Four clamps hold a drone's landing frame, with tank and batteries, under its hub. This is the clamp's lower half. Measure from the axis of the level frame tube.

- The tube is 22 mm in diameter.
- The upper half is 50 mm wide, and its face ends 0.5 mm above the axis.
- Two M5 screws come down through it, 18.5 mm either side of the axis, and end 9 mm below the axis.
- The tank's top is 20.5 mm below the axis, so nothing can be held or turned from beneath.
- In a hard climb the frame pulls down with up to 0.7 kN on one clamp.
- Washing and pesticide.
- 400 a year.

With no access from below, the strap has to be its own nut. Its lugs are tapped M5 and reach 9.5 mm below the axis, so the screws engage 8.5 mm, 1.7 times their diameter.

Between the lugs a 3 mm half-ring runs under the tube. It ends 14 mm below the axis, 6.5 mm clear of the tank. The tube fills the ring, so it works mostly as a band. Even reckoned as a straight beam, 350 N × 13 mm on a section of 25 × 3 mm gives 121 MPa, below the yield of 6063-T6.

The face starts 0.5 mm below the axis. That leaves 1 mm between the halves, so the screws grip the tube before the faces meet.

The section is constant, so one extrusion is sawn into 25 mm lengths, drilled and tapped in a jig, and anodised.

The part in CadQuery (millimetres):

```python
"""Hub strap, drawn upside down: the frame tube's axis is x, at z = 0, and +z points down when fitted."""

import cadquery as cq

ARM_Z = 682  # the axes of the drone's arm tubes above the floor; BRACKET_Z counts from here
BRACKET_Z = (-31, 37)
PLATE_T = 3
FLOOR, CEILING = BRACKET_Z
CLAMP_GAP = 1
TIE = (22, 4)
FRAME_Z = 630
SADDLE_W, SADDLE_L, SADDLE_SCREWS, SADDLE_LUG, SADDLE_RING = 50, 25, 37, 9, 3
SADDLE_H = ARM_Z + FLOOR - PLATE_T - FRAME_Z


def rod(d):
    return cq.Workplane("YZ", origin=(-SADDLE_L / 2, 0, 0)).circle(d / 2).extrude(SADDLE_L)


def strap():
    lugs = cq.Workplane("XY", origin=(0, 0, CLAMP_GAP / 2)).box(
        SADDLE_L, SADDLE_W, SADDLE_LUG, centered=(True, True, False)
    )
    below = cq.Workplane("XY", origin=(0, 0, CLAMP_GAP / 2 - SADDLE_W / 2)).box(
        2 * SADDLE_L, 2 * SADDLE_W, SADDLE_W
    )
    return (
        rod(TIE[0] + 2 * SADDLE_RING)
        .union(lugs)
        .cut(below.intersect(cq.Workplane("XY").box(2 * SADDLE_L, 2 * SADDLE_W, 2 * SADDLE_W)
                             .translate((0, 0, CLAMP_GAP / 2 - SADDLE_W))))
        .cut(rod(TIE[0]))
        .edges("|X")
        .fillet(0.5)
    )


d = 5

screws = (
    cq.Workplane("XY")
    .pushPoints([(0, -SADDLE_SCREWS / 2), (0, SADDLE_SCREWS / 2)])
    .circle(d / 2)
    .extrude(SADDLE_H)
)

result = strap().cut(screws)
```
